- Closes one long side of a medical cart's cabinet. It carries a leaning hand and a grip's foot, and is wiped with disinfectant.
- Datum: cart's middle, x rearward; heights from the floor; depth from the middle plane (mm).
- Neighbouring covers end at depth 181 and share the side outline: front bulge crest x -357 at height 450, radius 3,000; rear crest x 369 at 480, radius 2,300; ledges at about 780, with inner corners (-234, 808) and (241, 819); top at 950, from x -213 to 229.
- Base cover below: top at 197.
- M5 standoffs, 7.1 across, ending at depth 242: x ±295 at height 745; x ±130 at 360 and 860.
- Shield clips, 5.4 necks: x ±100 at 280 and 760.
- Handle spigots, 20 across, leave both ends at height 926, depth 208.
- A hand grip's foot, M5, stands on the front ledge at x -318, depth 208.
- 100 a year.

A shell of about 726 × 750 mm at 100 a year cannot carry the cost of an injection mould. It is vacuum formed in 3 mm flame-retardant ABS, then trimmed and drilled.

The pan is 64 mm deep, from its rim at depth 183, which leaves a 2 mm seam to the neighbours, to a flat face at 247 that rests on washers on the standoffs. Its walls lean 3° so that it leaves the tool. The face's edge is rounded 8 mm and the ledges' inner corners 45 mm, because a sheet thins in sharp corners.

The bottom is trimmed open at height 200, 3 mm above the base cover.

Formed sheet shrinks unevenly, so the M5 standoffs get 6.6 mm holes. The shield clips need a snug 5.5 mm. The spigots pass through 21 mm holes with 0.5 mm all round, so that a pull on the handles goes mainly to the frame.

Bare standoffs would give the face too little seat: 7.1 mm across behind a 6.6 mm hole, each would bear on a ring 0.25 mm wide, about 5 mm². An M5 screw tightened to 1 N m presses with about 1,000 N, or nearly 190 MPa, and ABS yields at about 40. So a steel washer 18 mm across and 2 mm thick lies between each standoff and the face, and spreads the force over 220 mm², at 4.5 MPa. The standoffs end at depth 242 and the face's inside lies at 244, which leaves the washer its 2 mm. An M5 × 12 screw passes through 5 mm of sheet and washer, and has 7 mm left for the standoff's thread, less any washer under its head. The washers are glued to the standoffs, centred on their threads, and not to the cover, whose holes need their play.

CAD program (build123d, mm):

```python
"""Far side cover."""

import math
from functools import cache
from build123d import *

ROOF_X = 200
COVER_T = 3
DRAFT = 3
CABINET_Z, CABINET_TOP, SIDE_Y, SEAM_Y = 200, 950, 247, 183  # inside the face, 2 mm are left for a washer on each standoff
FRONT_BELLY, REAR_BELLY = (-357, 450, 3000), (369, 480, 2300)  # x and height of the crest, radius
FRONT_LEDGE, REAR_LEDGE = (776, (-234, 808), -213), (779, (241, 819), 229)  # height at the edge, inner corner, x at the top
COVER_HOLE = 6.6  # oversize for the sheet's shrinkage; a washer 18 across on each standoff carries the face
LEDGE_SCREWS = [(x, 745) for x in (-295, 295)]
COVER_SCREWS = [(x, z) for x in (-130, 130) for z in (360, 860)]  # behind the shield
SHIELD_CLIPS = [(x, z) for x in (-100, 100) for z in (280, 760)]
HANDLE_Y = 208
HANDLE_Z = 926
SPIGOT_D = 20
GRIP_FOOT_X = -318
CLEAR = {2: 2.4, 3: 3.4, 4: 4.5, 5: 5.5, 6: 6.6, 8: 9, 10: 11}
UP = (0, 0, 1)
FAR = (0, 1, 0)
UNDER = (Align.CENTER, Align.CENTER, Align.MAX)
SIDES = (-1, 1)


def sin(degrees):
    return math.sin(math.radians(degrees))


def cos(degrees):
    return math.cos(math.radians(degrees))


def tan(degrees):
    return math.tan(math.radians(degrees))


def facing(point, way, across=None):
    """A place whose z points the given way: out of a hole, or from a screw's shank to its head."""
    return Plane(origin=point, z_dir=way, x_dir=across).location


def drawn(outline, depth, edge, inset=0, below=0, draft=DRAFT):
    """The body of a formed pan with its rim on z = 0; inset by a wall it is the room inside, which may run on below the rim."""
    with BuildPart() as pan:
        with BuildSketch(Plane.XY.offset(-below)):
            add(outline)
            if inset or below:
                offset(amount=below * tan(draft) - inset / cos(draft))
        extrude(amount=depth - inset + below, dir=UP, taper=draft)
        if edge:
            fillet(pan.edges().group_by(Axis.Z)[-1], edge - inset)
    return pan.part


def drill(diameter, depth):
    """A plain hole at each current location."""
    Cylinder(diameter / 2, depth, align=UNDER, mode=Mode.SUBTRACT)


def belly(curve, z):
    """The point of the front or rear bulge at that height."""
    x, crest, radius = curve
    return x - math.copysign(radius - math.sqrt(radius**2 - (z - crest) ** 2), x), z


@cache
def side_outline():
    """x and z of the side covers' rim, run on below the cabinet, where the cover is trimmed."""
    low, top = CABINET_Z - 40, CABINET_TOP + 1
    (front_z, front_corner, front_x), (rear_z, rear_corner, rear_x) = FRONT_LEDGE, REAR_LEDGE
    with BuildSketch() as outline:
        with BuildLine():
            Line(belly(FRONT_BELLY, low), belly(REAR_BELLY, low))
            ThreePointArc(belly(REAR_BELLY, low), REAR_BELLY[:2], belly(REAR_BELLY, rear_z))
            Polyline(belly(REAR_BELLY, rear_z), rear_corner, (rear_x, top), (front_x, top), front_corner, belly(FRONT_BELLY, front_z))
            ThreePointArc(belly(FRONT_BELLY, front_z), FRONT_BELLY[:2], belly(FRONT_BELLY, low))
        make_face()
        fillet([v for v in outline.vertices() if (v.X, v.Y) not in (front_corner, rear_corner)], 14)
        fillet([outline.vertices().sort_by_distance((*corner, 0))[0] for corner in (front_corner, rear_corner)], 45)
    return outline.sketch


@cache
def side_body(inset=0, below=0):
    return drawn(side_outline(), SIDE_Y - SEAM_Y, 8, inset, below)


def ledge_place(inset=0):
    """Where a corner grip stands on the near cover's ledge, in that cover's coordinates; z points out of the cover."""
    edge, corner = Vector(belly(FRONT_BELLY, FRONT_LEDGE[0])), Vector(FRONT_LEDGE[1])
    along, depth = (corner - edge).normalized(), HANDLE_Y - SEAM_Y
    out = Vector(-along.Y, along.X)
    point = edge + along * ((GRIP_FOOT_X - edge.X) / along.X) - out * depth * tan(DRAFT) + Vector(0, 0, depth)
    normal = out * cos(DRAFT) + Vector(0, 0, sin(DRAFT))
    return facing(point - normal * inset, normal)


@cache
def make_near_side_cover():
    """x as in the cart, y upward, rim on z = 0; open at the bottom."""
    with BuildPart() as cover:
        add(side_body())
        add(side_body(COVER_T), mode=Mode.SUBTRACT)
        split(bisect_by=Plane(origin=(0, CABINET_Z, 0), z_dir=FAR))
        for diameter, spots in ((COVER_HOLE, LEDGE_SCREWS + COVER_SCREWS), (CLEAR[5], SHIELD_CLIPS)):
            with Locations(*[(x, z, SIDE_Y - SEAM_Y) for x, z in spots]):
                drill(diameter, COVER_T)
        with Locations(*[facing((side * (ROOF_X + 40), HANDLE_Z, HANDLE_Y - SEAM_Y), (side, 0, 0)) for side in SIDES]):
            drill(SPIGOT_D + 1, 40)
        with Locations(ledge_place(-1)):
            drill(CLEAR[5], COVER_T + 2)
    return cover.part


@cache
def make_far_side_cover():
    """The near cover's mirror image: x points to the cart's front, y upward from the floor, and the rim, at depth 183, lies on z = 0."""
    with BuildPart() as cover:
        add(mirror(make_near_side_cover(), Plane.YZ, mode=Mode.PRIVATE))
    return cover.part


result = make_far_side_cover()
```
